On the side of a lab jack's motor mount, a flat aluminium face 38 mm long and 32 mm high, sits a box for the controller's connector. The connector is a male 9-pin D type: flange 30.8 × 12.5 mm, two 4-40 posts 25 mm apart, solder cups reaching 6 mm behind the flange. Two sleeved cables, 2.9 mm in diameter, come in: the motor's along the face from the motor end, the switches' from the gearbox end, over the rim of a disc that butts against that end of the mount and stands 10 mm out from the face. Pulls on them must not reach the solder joints. Plugging takes up to 40 N, in or out. The box may not overhang the face or stand out more than 20 mm. The wires are soldered before the connector is pushed home. 300 a year.

The connector's flange nearly fills the face's length, so the box is 38 × 16 mm, 15 mm deep, with its two M2.5 screws side by side at the gearbox end. Held at one end only, it is pried when the plug is pulled. It tips about the inner edge of its 0.5 mm end chamfer: 40 × 22 / 3 = 293 N, or about 147 N a screw, which they carry easily.

I mill it from 6061 bar. The front wall is 5 mm, enough thread for the posts. Behind it a pocket 29 × 11.5 mm and 10 mm deep leaves 9 mm behind the solder cups for bending the wires. A 20 × 11.5 mm window lets the soldered connector pass in from the front. Corners have a 2 mm radius for the cutter.

Each cable is gripped in a way only 2.5 mm wide, so a tug stops at the box. The switches' cable comes over the disc's rim through a notch 4 mm wide and 14 mm deep, and is pressed into a slot 10 mm deep; the motor's lies in a groove 2.5 mm deep, where screwing the box down traps its 2.9 mm sleeve. Tumbling takes off the burrs before anodising.

The model, in build123d:

```python
"""Connector box."""

from build123d import *

CORNER, EDGE = 1.5, 0.5  # chamfers of upright corners and of edges
CLEAR = {2.5: 2.9, 3: 3.4, 4: 4.5, 5: 5.5, 6: 6.6}  # ISO 273 clearance holes
MOUNT_L = 38
BOX_L = MOUNT_L
BOX_H = 16
BOX_T = 15
BOX_WALL = 5
BOX_SCREW_X = 3.5
BOX_SCREW_PITCH = 9
SUB_X = 22.5
SUB_PITCH = 25
POST_D = 2.85
WINDOW, POCKET_L, POCKET_X, POCKET_R = (20, 11.5), 29, 21.5, 2
PINCH = 2.5  # the cable ways grip the 2.9 mm cables, and take the pull off the solder
NOTCHES = [(0, 2, 4, BOX_T - 1), (0, 7, PINCH, BOX_T - BOX_WALL), (BOX_L, -3, PINCH, PINCH)]  # end, reach, width, depth
LOW = (Align.CENTER, Align.CENTER, Align.MIN)
BOX_HOLES = [(BOX_SCREW_X, s * BOX_SCREW_PITCH / 2) for s in (-1, 1)]
POST_HOLES = [(SUB_X + s * SUB_PITCH / 2, 0) for s in (-1, 1)]


def block(width, length, height, corner=CORNER):
    """A block with chamfered corners and edges."""
    with BuildPart() as blank:
        Box(width, length, height, align=LOW)
        chamfer(blank.edges().filter_by(Axis.Z), corner)
        chamfer(blank.edges().filter_by(Plane.XY), EDGE)
    return blank.part


with BuildPart() as box:
    with Locations((BOX_L / 2, 0)):
        add(block(BOX_L, BOX_H, BOX_T, EDGE * 2))
    with BuildSketch(), Locations((POCKET_X, 0)):
        RectangleRounded(POCKET_L, WINDOW[1], POCKET_R)
    extrude(amount=BOX_T - BOX_WALL, mode=Mode.SUBTRACT)
    with BuildSketch(), Locations((SUB_X, 0)):
        RectangleRounded(*WINDOW, POCKET_R)
    extrude(amount=BOX_T, mode=Mode.SUBTRACT)
    for x, reach, width, deep in NOTCHES:
        with BuildSketch(), Locations((x, 0)):
            SlotCenterToCenter(2 * abs(reach), width)
        extrude(amount=deep, mode=Mode.SUBTRACT)
    with Locations(*BOX_HOLES):
        Hole(CLEAR[2.5] / 2)
    with Locations(Plane.XY.offset(BOX_T)), Locations(*POST_HOLES):
        Hole(POST_D / 2, BOX_WALL)

result = box.part
```
